Design the pinion that a servo motor uses to turn a robot's waist. Measured down from the motor's mounting face, its 38 mm shaft is 80 mm long, with a collar over the first 8 mm, a key 10 wide and an M12 thread in the end for a screw and a 44 mm washer. The wheel has 88 teeth of module 3, 20° pressure angle, 165 mm away; its teeth lie from 50 to 78 mm down. The motor gives up to 150 N m either way, reverses constantly and runs at about 3,240 rpm in grease. Motor and pinion enter together through an 84 mm hole. Yearly need: 300.

The 165 mm centre distance and the wheel leave 22 teeth. Their tip diameter of 72 mm passes the 84 mm hole. At 150 N m the tooth force is 150 / 0.033 = 4.5 kN, which bends a tooth with roughly 160 MPa over the 28 mm of contact. Case-hardened 16MnCr5 bears that and the wear of constant reversing. The blank is turned, the keyway broached, the teeth hobbed, and the bore ground after hardening.

The teeth are 32 mm wide, so they cover the wheel's 28 mm with 2.5 mm over at one side and 1.5 mm at the other. A hub of 55.5 mm carries on to the shaft's collar. The whole length is 72.5 mm, 0.5 mm more than the shaft below the collar, so the washer clamps the pinion and not the shaft's end. The keyway runs right through and leaves over 6 mm of metal under the tooth roots. The teeth are thinned by 0.1 mm for backlash.

The model, in CadQuery:

```python
"""Waist pinion. z = 0 is its lower end, against the washer, 80.5 mm below the motor's mounting face; z points up to the motor."""

import math
import cadquery as cq

LEAD_IN = 0.8
MODULE, PINION, GEAR_WIDTH = 3, 22, 28
SHAFT, SHAFT_L, KEY_WIDTH = 38, 80, 10
SHAFT_COLLAR, PINION_PROUD = 8, 0.5  # a screw in the shaft's end draws the pinion against the collar


def polar(r, angle):
    return r * math.cos(math.radians(angle)), r * math.sin(math.radians(angle))


BACKLASH, PRESSURE_ANGLE = 0.1, 20


def toothed(module, teeth):
    """The outline of an involute spur gear, with a tooth on +x."""
    pitch_r, angle = module * teeth / 2, math.radians(PRESSURE_ANGLE)
    base_r, root_r, tip_r = pitch_r * math.cos(angle), pitch_r - 1.25 * module, pitch_r + module
    involute = lambda a: math.tan(a) - a
    half = lambda r: math.degrees((math.pi * module / 2 - BACKLASH) / (2 * pitch_r) + involute(angle) - involute(math.acos(min(base_r / r, 1))))
    start = max(base_r, root_r)
    radii = [start + (tip_r - start) * f for f in (0, 0.1, 0.3, 0.6, 1)]
    outline = cq.Workplane("XY").moveTo(*polar(root_r, -half(start)))
    for k in range(teeth):
        a, b = 360 * k / teeth, 360 * (k + 1) / teeth
        if root_r < base_r:
            outline = outline.lineTo(*polar(start, a - half(start)))
        outline = (
            outline.spline([polar(r, a - half(r)) for r in radii[1:]], includeCurrent=True)
            .threePointArc(polar(tip_r, a), polar(tip_r, a + half(tip_r)))
            .spline([polar(r, a + half(r)) for r in radii[-2::-1]], includeCurrent=True)
        )
        if root_r < base_r:
            outline = outline.lineTo(*polar(root_r, a + half(start)))
        outline = outline.threePointArc(polar(root_r, (a + b) / 2), polar(root_r, b - half(start)))
    return outline.close()


keyway_top = SHAFT / 2 + 3.3  # DIN 6885

# Width of the teeth, and diameter and end of the hub.
width, hub_d, end = GEAR_WIDTH + 4, MODULE * (PINION - 3.5), SHAFT_L - SHAFT_COLLAR + PINION_PROUD

keyway = cq.Workplane("XY").box(keyway_top, KEY_WIDTH, end, centered=(False, True, False))
gear = (
    toothed(MODULE, PINION)
    .extrude(width)
    .faces(">Z")
    .workplane()
    .circle(hub_d / 2)
    .extrude(end - width)
    .faces(">Z")
    .workplane()
    .hole(SHAFT)
    .faces(">Z")
    .edges(cq.selectors.RadiusNthSelector(0))
    .chamfer(LEAD_IN)
    .cut(keyway)
)

result = gear
```
